- Closes the full-height compartment where the live service cables enter an outdoor meter cabinet. Only the utility opens it, after cutting a seal.
- Measured from the top of a fixed hasp, 40 mm wide, at the middle of the cover's foot: the roof's front lip ends at y = 760 and the roof's underside is at y = 773.5. The lip hangs 2 mm in front of the cover's face.
- To remove it, the foot is swung out off the hasp and the cover lowered. Nothing behind limits the drop.
- The covers on either side come as near as x = ±131. Gutters centred at x = ±130 are 25 mm wide inside, with floors 18 mm behind the face.
- A latch by the hasp turns on a 4 mm rivet at x = 31, y = 7.5.
- Must resist driven rain and prying by hand, and weigh at most 4 kg.
- Needed: 2,000 a year.

One plain sheet does this job, as nothing has to pass through it. It is galvanised steel, 1.5 mm thick, cut by laser and folded on a brake: 2,000 a year of so large a blank would not repay a die. It weighs 0.272 x 0.773 m x 1.5 mm x 7.85 = 2.5 kg, inside the 4 kg limit.

The top edge stands at y = 771. That puts 11 mm behind the roof's lip against rain and prying, and leaves 2.5 mm under the roof. Since the cover is free to drop, lowering it 12 mm clears this overlap.

At 254 mm wide it leaves at least 4 mm to each neighbour. Flanges 12 mm deep run down both sides. They stiffen edges 773 mm long and reach into the gutters, 6 mm short of their floors, so water is carried down and not inward.

A notch 41 mm wide in the lower edge sits over the 40 mm hasp and keeps the foot from sliding sideways.

CAD program (build123d, mm):

```python
"""Line cover."""

from build123d import *

WIDTH = 1348
HEIGHT = 775
SHEET = 1.5
BEND = 2
DRAFT = 1
HALF = SHEET / 2
ROOF_LIP = 15
LINE_W = 254
COVER_FLANGE = 12
LINE_TOP_Y = HEIGHT - ROOF_LIP + 11
WINDOW_Y = 260
CURB = (58, 62)
CURB_R = 3
CURB_RISE = 2
TWIST_SLIT, TWIST_TIE = 1.6, 5  # only for covers with a window; this one has none
HASP_W = 40
HASP_T = 2
LOWER_PIVOT = (31, 7.5)
RIVET_HOLE = 4.2
CUT = Mode.SUBTRACT
ACROSS = {"x": (Plane.YZ, Vector(1, 0, 0)), "y": (Plane.XZ, Vector(0, 1, 0)), "z": (Plane.XY, Vector(0, 0, 1))}


def prism(sketch, axis, start, end, mode=Mode.ADD):
    """A sketch in the two other coordinates, extruded along the axis."""
    plane, way = ACROSS[axis]
    extrude(Pos(way * start) * (plane * sketch), end - start, dir=way, mode=mode)


def rounded(points, r):
    """The edges of a polyline whose corners are arcs of radius r."""
    points = [Vector(p) for p in points]
    ends = [points[0]]
    with BuildLine() as path:
        for before, corner, after in zip(points, points[1:], points[2:]):
            a, b = (corner - before).normalized(), (after - corner).normalized()
            setback = r * (a - b).length / (a + b).length
            Line(ends[-1], corner - a * setback)
            ends.append(corner + b * setback)
            TangentArc(corner - a * setback, ends[-1], tangent=a)
        Line(ends[-1], points[-1])
    return path.edges()


def strip(edges, axis, start, end, t):
    """Sheet of thickness t about a centre line."""
    with BuildSketch() as section:
        trace(edges, t)
    prism(section.sketch, axis, start, end)


def fold(points, axis, start, end, t=SHEET, r=BEND):
    """Bent sheet through the corners of its centre line."""
    strip(rounded(points, r + t / 2), axis, start, end, t)


def both(points):
    """The right half of a symmetric line, from the middle outward, with its left half before it."""
    return [(-x, y) for x, y in reversed(points)] + list(points)


def holes(d, places, axis="z", start=-WIDTH, end=WIDTH, mode=CUT):
    with BuildSketch() as sketch, Locations(*places):
        Circle(d / 2)
    prism(sketch.sketch, axis, start, end, mode)


def windows(size, places, r=0, axis="z", start=-WIDTH, end=WIDTH, mode=CUT):
    with BuildSketch() as sketch, Locations(*places):
        RectangleRounded(*size, r) if r else Rectangle(*size)
    prism(sketch.sketch, axis, start, end, mode)


def drafted(size, places, start, end, r=1.5, mode=Mode.ADD, draft=DRAFT):
    """Moulded pads or pockets, round or oblong, that narrow from start to end."""
    with BuildPart() as pad:
        with BuildSketch():
            RectangleRounded(*size, r) if isinstance(size, tuple) else Circle(size / 2)
        extrude(amount=abs(end - start), taper=draft)
    add([Pos(x, y, start) * Rot(180 * (end < start), 0, 0) * pad.part for x, y in places], mode=mode)


width = LINE_W
top = LINE_TOP_Y
window = None
curb = False

with BuildPart() as cover:
    fold(both([(width / 2 - HALF, -HALF), (width / 2 - HALF, -COVER_FLANGE)]), "y", -HASP_T, top)
    windows((HASP_W + 1, 10), [(0, -5)])  # the notch stands on the hasp
    holes(RIVET_HOLE, [LOWER_PIVOT])
    if curb:
        for under, mode in ((0, Mode.ADD), (-SHEET, CUT)):
            drafted(tuple(size + 2 * CURB_RISE for size in CURB), [(0, WINDOW_Y)], under, under + CURB_RISE, CURB_R + CURB_RISE, mode, 45)
    if window:
        with BuildSketch(), Locations((0, WINDOW_Y)):  # skipped here: a window closed by a plate on two ties
            RectangleRounded(*window, 1 + TWIST_SLIT)
            RectangleRounded(*(side - 2 * TWIST_SLIT for side in window), 1, mode=CUT)
            Rectangle(TWIST_TIE, window[1], mode=CUT)
        extrude(amount=COVER_FLANGE, both=True, mode=CUT)

result = cover.part
```
